Design the housing that holds a robot arm's controller board on a perforated deck. Datum: the centre of its footprint on the deck, in mm.

- Board: 71 x 71 x 1.6, with holes for 2.9 x 9.5 tapping screws on a centred 63 mm square. Pins stick out 1.4 mm underneath.
- Deck holes for M4 at (-21.65, -21.03) and (16.45, 17.08). The screw heads are 2.2 high and sit under the board.
- Two 1.8 mm supply wires, 5 mm apart, enter a terminal at x = 21 from the +y side, 3.5 above the board's top.
- A USB adapter stands 26.5 above the board's top. Its plug goes in from above and must stay easy to grasp.
- Users reach a switch on the board, and servo leads leave upward.
- Dry indoor use, 200 a year.

The switch, leads and USB plug are all reached from above, so this is an open tray without a lid. It is 81 mm square with 3 mm walls, which leaves 2 mm round the board.

Four bosses lift the board 6 mm off the floor. Pins take 1.4 mm of that and the M4 heads 2.2 mm, so 2.4 mm remains between them. The 2.3 mm pilots run 9 mm deep, through the floor, and the screws enter 7.9 mm.

The board's top is then 10.6 mm above the deck, and the adapter ends at 37.1 mm. I stop the walls at 37 mm: they shield the adapter, while its plug stands clear above the rim.

A 10 x 6 mm opening in the +y wall, centred 14.1 mm up, lines the supply wires up with their terminal. The box is printed in ABS, floor down. Walls and bosses then rise without supports, and the small opening bridges itself.

The part in build123d (millimetres):

```python
"""Controller box."""

from functools import cache
from build123d import *

M4_CLEAR = 4.3
GRID = 19.05
DECK_AT = (5 * GRID - 2, GRID / 2)  # its centre, from the yaw axis
BOX, BOX_H, BOX_WALL, BOX_AT = 81, 37, 3, (153, 11.5)
BOX_SCREWS = [(DECK_AT[0] + i * GRID - BOX_AT[0], DECK_AT[1] + j * GRID - BOX_AT[1]) for i, j in ((2, -1), (4, 1))]
BOX_BOSS_D, BOX_BOSS_H, BOX_PILOT = 7, 6, 2.3
INLET_W, INLET_H = 10, 6
BOARD_T = 1.6
BOARD_SCREW_PITCH = 63
BOARD_Z = BOX_WALL + BOX_BOSS_H
TERMINAL_AT = (21, 31)
TERMINAL_ENTRY = 3.5
LOW = (Align.CENTER, Align.CENTER, Align.MIN)


def across(y):
    """The plane at y whose sketch has X to the right and Z up; it extrudes toward -Y."""
    return Plane.XZ.offset(-y)


@cache
def make_controller_box():
    with BuildPart() as box:
        Box(BOX, BOX, BOX_H, align=LOW)
        fillet(box.edges().filter_by(Axis.Z), 0.8)
        with Locations((0, 0, BOX_WALL)):
            Box(BOX - 2 * BOX_WALL, BOX - 2 * BOX_WALL, BOX_H, align=LOW, mode=Mode.SUBTRACT)
        with GridLocations(BOARD_SCREW_PITCH, BOARD_SCREW_PITCH, 2, 2):
            Cylinder(BOX_BOSS_D / 2, BOARD_Z, align=LOW)
            Cylinder(BOX_PILOT / 2, BOARD_Z, align=LOW, mode=Mode.SUBTRACT)
        with Locations(*BOX_SCREWS):
            Cylinder(M4_CLEAR / 2 + 0.1, BOX_WALL, align=LOW, mode=Mode.SUBTRACT)
        # inlet of the supply wires, behind the terminal
        with BuildSketch(across(BOX / 2)):
            with Locations((TERMINAL_AT[0], BOARD_Z + BOARD_T + TERMINAL_ENTRY)):
                RectangleRounded(INLET_W, INLET_H, 2)
        extrude(amount=BOX_WALL, mode=Mode.SUBTRACT)
    return box.part


result = make_controller_box()
```
